- The four walls of a motor drive's case, around live parts at 540 V. x right, y back, z up from the case's lower left front corner.
- Front: 92×180 mm, joint at y = 20. Its lip enters 3 mm, set in 1.2 mm. Four tongues reach y = 28, with 0.6 mm barbs on both sides at z = 26.5 and 153.5, square faces at y = 24.
- Heat sink: back plate at y = 198. Four ribs, 4.2 mm high at their ends and 87.6 mm apart over them, at z = 23 and 157, have 0.6 mm barbs with square faces at y = 194.5.
- Fan: 60 mm square at x = 58, y = 152, fitted from below with a 61 mm holder. Its plug is reached through x 9–62, y 100–127, which a wing of the holder then closes.
- Hot fins below the top: x 27–65, y 120–184.
- Screw heads reach x = 88.5 at y 53–107. The heat sink's wall over the fan reaches x = 88.8 at y 119–185.
- IP20; air at 45 °C; 6,000 a year.

The case slides over a finished heat sink from the front, so the shell is a tube, open at both ends. PC-ABS V0 insulates and doesn't feed a fire.

A single core 178 mm long would need draft all one way and leave one end thick. Two cores meet at y = 113 instead. The walls are 1.0–1.1 mm in the rebate for the front's lip and tongues, which is 8.3 mm deep, then 2.2 mm, 3.0 mm at the meeting line and 2.1 mm behind. On the right this still clears the screw heads by 0.5 mm and the wall over the fan by 0.25 mm. Four slides form the outside without draft, together with all openings.

Eight windows take the barbs of front and heat sink, with 0.25 mm of room behind each square face. No screws are needed.

Air enters below and leaves above through slots of 22 × 2.6 mm, too narrow for a finger. Eleven rows of three lie over the fins and beside them: 33 × 56 = 1,850 mm², about the fan's own open ring. The fan's opening is 61.4 mm square and joins the hatch for its plug.

The model, in CadQuery:

```python
"""Shell."""

import math
import cadquery as cq

CASE_W = 92
CASE_H = 180
CASE_CORNER = 1.5
WALL = 2.2
FRONT_D = 20
DRAFT = 0.5
LAP_T = 1.1
TONGUE_L = 8
SNAP_Z = (26.5, 153.5)
SNAP_W = 15
SNAP_Y = (24, 27.5)
SNAP_ROOM = 0.25  # between a barb's square face and the edge of its window in the shell
VENT, VENT_PITCH, VENT_X = (22, 2.6), 6, (20, 46, 72)
BACK_Y = 198
LUG_Z, LUG_Y, LUG_T = (23, 157), (191, 194.5), 5
FAN_AT = (58, 152)
FAN = 60
HATCH = (9, 62, 100, 127)  # x and y of the opening under the fan's plug


def slope(degrees):
    return math.tan(math.radians(degrees))


def block(x0, x1, y0, y1, z0, z1):
    """A box between three pairs of sizes."""
    return cq.Workplane("XY").box(x1 - x0, y1 - y0, z1 - z0, centered=False).translate((x0, y0, z0))


def case_outline(y, inset=0):
    outline = (
        cq.Workplane("XZ", origin=(CASE_W / 2, y, CASE_H / 2))
        .rect(CASE_W - 2 * inset, CASE_H - 2 * inset)
        .val()
    )
    return outline.fillet2D(max(CASE_CORNER - inset, 0.6), outline.Vertices())


WAIST_Y = 113  # where the shell's two cores meet


def shell_block():
    return block(0, CASE_W, FRONT_D, BACK_Y, 0, CASE_H).edges("|Y").fillet(CASE_CORNER)


def shell_room():
    rebate = FRONT_D + TONGUE_L + 0.3
    waist = WALL + (WAIST_Y - rebate) * slope(DRAFT + 0.05)
    lap = cq.Solid.makeLoft([case_outline(FRONT_D, LAP_T - 0.1), case_outline(rebate, LAP_T)])
    inside = cq.Solid.makeLoft(
        [case_outline(rebate, WALL), case_outline(WAIST_Y, waist), case_outline(BACK_Y, WALL - 0.1)],
        True,
    )
    return cq.Workplane(obj=lap).union(cq.Workplane(obj=inside))


def shell_openings():
    """What is cut through the walls."""
    openings, deep = [], 2 * WALL
    for z in SNAP_Z:
        openings.append(
            block(0, CASE_W, SNAP_Y[0] - SNAP_ROOM, SNAP_Y[1], z - SNAP_W / 2 + 1, z + SNAP_W / 2 - 1)
        )
    for z in LUG_Z:
        openings.append(
            block(0, CASE_W, LUG_Y[0] - 0.3, LUG_Y[1] + SNAP_ROOM, z - LUG_T / 2 - 0.3, z + LUG_T / 2 + 0.3)
        )
    for z, last in ((0, HATCH[2] - 1), (CASE_H - deep, LUG_Y[0])):  # air comes in below and leaves at the top
        openings.append(
            cq.Workplane("XY", origin=(0, 0, z))
            .pushPoints([(x, y) for x in VENT_X for y in range(FRONT_D + 18, last - 3, VENT_PITCH)])
            .slot2D(*VENT)
            .extrude(deep)
        )
    # the fan goes in from below, and is plugged in there
    hatch = block(*HATCH, 0, deep).edges("|Z").fillet(3)
    fan = (
        cq.Workplane("XY", origin=(*FAN_AT, 0))
        .rect(FAN + 1.4, FAN + 1.4)
        .extrude(deep)
        .edges("|Z")
        .fillet(4.5)
    )
    openings.append(hatch.union(fan))
    return openings


shell = shell_block().cut(shell_room())
for cutter in shell_openings():
    shell = shell.cut(cutter)

result = shell
```
